We need the sounding part of a music box: 18 bright notes plucked by a pinned drum. Take the drum's axis as x=0, along y, and the seat you are clamped to as z=0, which is 1.7 mm above that axis.

The drum is 12.4 mm across. Its pins are 0.48 mm wide, stand 0.36 mm proud and rise past you on the −x side. Their tracks are 0.9 mm apart, the first at y=7.53. In track order the notes are D7 C7 A6 C7 B6 G6 G6 F♯6 E6 D6 C6 D6 B5 A5 G5 F♯5 E5 D5, each within 10 cents.

Two M3 screws with 5.6 mm heads clamp it at (−23.3, 10.8) and (−26, 19.7). The seat's front edge runs from (−18.2, 7.1) to (−24.2, 23.4); stay in front of x=−30. Allow for setting the pluck depth. Dry rooms, 500,000 a year.

Each note is a tooth cut from one spring steel plate, hardened so that its tips resist wear and its teeth spring back. The plate is blanked, slit 0.25 mm wide, hardened, then ground from below and oiled. Ten cents is about 2 µm of thickness, so grinding follows measured pitch.

The slits' ends slant with the seat, which gives the low notes longer teeth. The lowest six also keep the full 0.8 mm at the tip as a weight; a plain tooth for D5 would be only 0.23 mm thick. The ground reliefs start behind the seat's edge and run out in a 2 mm radius, so the thickness changes without a sharp step.

Tips end at x=−5.97, bevelled from below to a 0.15 mm land. They clear the drum by 0.2 mm, and a pin lifts them 0.39 mm. That bends the top tooth to about 320 MPa, low for hardened steel. The 3.4 mm screw holes let the comb slide 0.2 mm each way.

The model, in CadQuery:

```python
"""Comb. Seat face on z = 0."""

import cadquery as cq
from math import hypot, pi, sqrt

DRUM_Z = 11.8
SEAT_Z = 13.5
SHELL_D = 12.4
SHELL_T = 0.6
PIN_D, PIN_H = 0.8 * SHELL_T, 0.6 * SHELL_T  # as slim and as high as a half shear goes
COMB_BACK, COMB_Y, COMB_CORNER, COMB_HOLE = -29.2, 7.2, 2.2, 3.4
COMB_T = 0.8  # no thicker than the grinder can bring down to the springs
TOOTH_PITCH, SLIT, SLIT_X, LENGTH_STEP = 0.9, 0.25, -18.6, 0.33
PLAIN_TEETH, BASS_RELIEF_L = 12, 10.5
RUN_OUT_R, PLAIN_SHOULDER, BASS_SHOULDER = 2, 0.65, 0.1  # the wheel's arc, and how far behind the slits' ends it meets the seat face
TIP_LAND, LIFT = 0.15, 0.39  # tips bevelled 45 degrees from below; the drum's play takes 0.06 of the lift
TOOTH_TIP = -round(sqrt(hypot(SHELL_D / 2 + PIN_H, PIN_D / 2) ** 2 - (SEAT_Z + COMB_T - TIP_LAND + LIFT - DRUM_Z) ** 2), 2)
SCREWS = [(-23.3, 10.8), (-26, 19.7)]
STEEL_SOUND = 5.12e6  # mm/s
TUNE = [(29, [13]), (27, [18.5]), (24, [9, 21]), (27, [18]), (26, [14, 19]), (22, [3, 15, 22]),
        (22, [10, 20]), (21, [4, 16]), (19, [1, 7, 17]), (17, [0, 2, 6, 8, 12]), (15, [5, 16]),
        (17, [0.5, 6.5, 12.5]), (14, [2, 11, 14, 22]), (12, [4, 8]), (10, [1, 10, 13, 19, 22]), (9, [7, 21]),
        (7, [16]), (5, [4, 20, 22])]
HERTZ = [440 * 2 ** (semitones / 12) for semitones, _ in TUNE]
TEETH = range(len(TUNE))
TOOTH_Y = [COMB_Y + (TOOTH_PITCH - SLIT) / 2 + i * TOOTH_PITCH for i in TEETH]
SLITS = [y + TOOTH_PITCH / 2 for y in TOOTH_Y[:-1]]
COMB_REAR = COMB_Y + len(TUNE) * TOOTH_PITCH - SLIT


def slit_x(y):
    """The slanted line on which the slits end."""
    return SLIT_X - LENGTH_STEP * (y - TOOTH_Y[0]) / TOOTH_PITCH


def relief(i):
    """Where the relief under a tooth begins and ends: before a bass tooth's weight, or past a plain tooth's tip."""
    if i < PLAIN_TEETH:
        return slit_x(max(TOOTH_Y[i], SLITS[0])) - PLAIN_SHOULDER, 0
    start = slit_x(TOOTH_Y[i]) - BASS_SHOULDER
    return start, start + BASS_RELIEF_L


def run_out(depth):
    return sqrt(depth * (2 * RUN_OUT_R - depth))


def pitch(i, t):
    """The note of a tooth whose spring is t thick, by Rayleigh's method, from its shape under a load near the tip."""
    (start, end), arc = relief(i), run_out(COMB_T - t)
    dx = (TOOTH_TIP - start) / 600
    xs, load = [start + (k + 0.5) * dx for k in range(600)], start + 0.8 * (TOOTH_TIP - start)
    rises = [RUN_OUT_R - sqrt(RUN_OUT_R ** 2 - min(arc, max(start + arc - x, x + arc - end, 0)) ** 2) for x in xs]
    depths = [min(t + rise, TIP_LAND + TOOTH_TIP - x) for x, rise in zip(xs, rises)]
    widths = [TOOTH_PITCH / (TOOTH_PITCH - SLIT) if x < slit_x(TOOTH_Y[i]) else 1 for x in xs]  # unslit behind the root
    bends = [max(load - x, 0) / (w * h ** 3) for x, w, h in zip(xs, widths, depths)]
    stiffness = sum(max(load - x, 0) * bend / 12 for x, bend in zip(xs, bends))
    slope = swing = mass = 0
    for h, bend in zip(depths, bends):
        slope += bend * dx ** 2
        swing += slope
        mass += h * swing ** 2
    return STEEL_SOUND / (2 * pi) * sqrt(stiffness / mass)


def tooth_t(i):
    low, high = 100, 1000  # microns
    while low < high:
        middle = (low + high) // 2
        if pitch(i, middle / 1000) > HERTZ[i]:
            high = middle
        else:
            low = middle + 1
    return low / 1000


comb = (
    cq.Workplane("XY")
    .polyline([(TOOTH_TIP, COMB_Y), (TOOTH_TIP, COMB_REAR),
               (COMB_BACK + COMB_CORNER, COMB_REAR), (COMB_BACK, COMB_REAR - COMB_CORNER),
               (COMB_BACK, COMB_Y + COMB_CORNER), (COMB_BACK + COMB_CORNER, COMB_Y)])
    .close()
    .extrude(COMB_T)
    .edges("|Z exc >X").fillet(1)
    .faces(">Z").workplane(origin=(0, 0, 0))
    .pushPoints(SCREWS).hole(COMB_HOLE)
    .faces(">X").edges("<Z").chamfer(COMB_T - TIP_LAND)
)

slits = (
    cq.Workplane("XY")
    .pushPoints([(slit_x(y), y) for y in SLITS])
    .box(-COMB_BACK, SLIT, COMB_T, centered=(False, True, False))
)
comb = comb.cut(slits)

for i, y in enumerate(TOOTH_Y):
    (start, end), depth = relief(i), COMB_T - tooth_t(i)
    wheel_path = (
        cq.Workplane("XZ", origin=((start + end) / 2, y, depth - RUN_OUT_R))
        .slot2D(end - start - 2 * run_out(depth) + 2 * RUN_OUT_R, 2 * RUN_OUT_R)
        .extrude(TOOTH_PITCH / 2, both=True)
    )
    comb = comb.cut(wheel_path)

result = comb
```
